One gear design has to serve at two places in a toy's drive, 200,000 a year in all. At each it slows the motion 3.5 times and turns freely on a fixed 1 mm steel pin, between thrust faces 4.6 mm apart. Heights are from the lower thrust face.

- **First place:** driven by the motor's pinion, 7.2 mm away, from 0.2 to 2.8 mm. It drives the second gear, 7.2 mm away, whose wheel must run between 2.75 and 4.25 mm.
- **Second place:** driven by the first gear. It drives the axle's 32-tooth wheel, 8.05 mm away, from 2.65 to 4.15 mm.

The motor's pinion has 8 teeth, module 0.4, 20 degrees, profile shift +0.4; the axle's wheel has shift -0.4.

Speeds reach 2,900 rpm in sunlight, more when a child pushes the toy. Torque is about 0.3 mN m. Expect one drop of oil for life.

Using one piece twice saves a mould, and works if its wheel and pinion match both neighbours. The wheel has 28 teeth, for 3.5 to 1 from an 8-tooth pinion, with shift -0.4. Its own pinion copies the motor's: 8 teeth, shift +0.4, tips trimmed by 0.1 mm. The centre distance is then 0.4 x 36 / 2 = 7.2 mm.

Along the pin there is a 0.3 mm hub, a 1.5 mm wheel and a 2.5 mm pinion. The total of 4.3 mm leaves 0.3 mm of play. The pinion is wider than the wheels it drives, so it covers them at both places when it runs midway between its thrust faces.

Acetal suits a gear that runs on steel with hardly any oil. The bore is 1.15 mm, which leaves 0.69 mm of wall under the pinion's teeth, enough to fill.

The 3.4 mm hub keeps the wheel off the thrust face. The gate sits beside it in a well 0.5 mm deep, so no stub can rub.

CAD program (CadQuery, mm):

```python
"""Compound gear.

The hub's end lies on z = 0, which is 0.15 mm above the lower thrust face when the gear runs midway.
"""

import math
import cadquery as cq

LEAD_IN = 0.3
MODULE = 0.4  # at module 0.3 the pinions' walls are too thin to fill
PRESSURE_ANGLE, SHIFT, BACKLASH, PINION_TIP_CUT = 20, 0.4, 0.08, 0.1
PINION_TEETH = 8
IDLER_TEETH = 28
GEAR_W = 1.5
IDLER_PINION_W = 2.5
IDLER_HUB = 0.3
IDLER_HUB_D = 3.4
PIN_D = 1
RUNNING = 0.15
GATE_R, GATE_WELL_D, GATE_WELL_DEPTH = 3.1, 1.8, 0.5  # each wheel is gated in a well in its web, off the faces that run
IDLER_LENGTH = IDLER_HUB + GEAR_W + IDLER_PINION_W


def tan(degrees):
    return math.tan(math.radians(degrees))


def turned(profile, at=(0, 0)):
    """A solid of revolution about an upright axis, from its points (radius, z)."""
    return (
        cq.Workplane("XZ", origin=(*at, 0))
        .polyline([(0, profile[0][1]), *profile, (0, profile[-1][1])])
        .close()
        .revolve(360, (0, 0, 0), (0, 1, 0))
    )


def post(d, z0, z1, at, draft):
    """A round post of diameter d at its tip z0, which thickens toward its root z1."""
    return turned([(d / 2, z0), (d / 2 + abs(z1 - z0) * tan(draft), z1)], at)


def seat(d, mouth, floor, lead=LEAD_IN / 2):
    """A straight hole with a lead-in, as a cutter that stands a little out of its mouth."""
    way = math.copysign(1, floor - mouth)
    return turned([(d / 2 + lead + 0.1, mouth - way * 0.1), (d / 2, mouth + way * lead), (d / 2, floor)])


def teeth(z, count, shift, tip_cut=0, turn=0):
    """An involute gear's outline at the height z, with a tooth at the angle turn."""
    pitch, angle = MODULE * count / 2, math.radians(PRESSURE_ANGLE)
    base, root, tip = pitch * math.cos(angle), pitch - MODULE * (1.25 - shift), pitch + MODULE * (1 + shift) - tip_cut
    low = max(base, root)
    thick = MODULE * (math.pi / 2 + 2 * shift * math.tan(angle)) - BACKLASH / 2

    def involute(r):
        a = math.acos(min(base / r, 1))
        return math.tan(a) - a

    def at(r, side, middle):
        half = thick / (2 * pitch) + involute(pitch) - involute(r)
        return r * math.cos(middle + side * half), r * math.sin(middle + side * half)

    outline = cq.Workplane("XY", origin=(0, 0, z))
    for k in range(count):
        middle = math.radians(turn) + 2 * math.pi * k / count
        start = at(root, -1, middle)
        outline = outline.lineTo(*start) if k else outline.moveTo(*start)
        if low > root:
            outline = outline.lineTo(*at(low, -1, middle))
        outline = (
            outline.threePointArc(at((low + tip) / 2, -1, middle), at(tip, -1, middle))
            .lineTo(*at(tip, 1, middle))
            .threePointArc(at((low + tip) / 2, 1, middle), at(low, 1, middle))
        )
        if low > root:
            outline = outline.lineTo(*at(root, 1, middle))
    return outline.close()


def gate_well():
    """The dimple in a wheel's web that hides the gate's stub."""
    return post(GATE_WELL_D, IDLER_HUB + GATE_WELL_DEPTH, IDLER_HUB, (GATE_R, 0), 10)


wheel = teeth(IDLER_HUB, IDLER_TEETH, -SHIFT, turn=180 / IDLER_TEETH).extrude(GEAR_W)
pinion = teeth(IDLER_HUB + GEAR_W, PINION_TEETH, SHIFT, PINION_TIP_CUT).extrude(IDLER_PINION_W)

result = (
    cq.Workplane("XY")
    .circle(IDLER_HUB_D / 2)
    .extrude(IDLER_HUB)
    .union(wheel)
    .union(pinion)
    .cut(seat(PIN_D + RUNNING, 0, IDLER_LENGTH))
    .cut(gate_well())
)
```
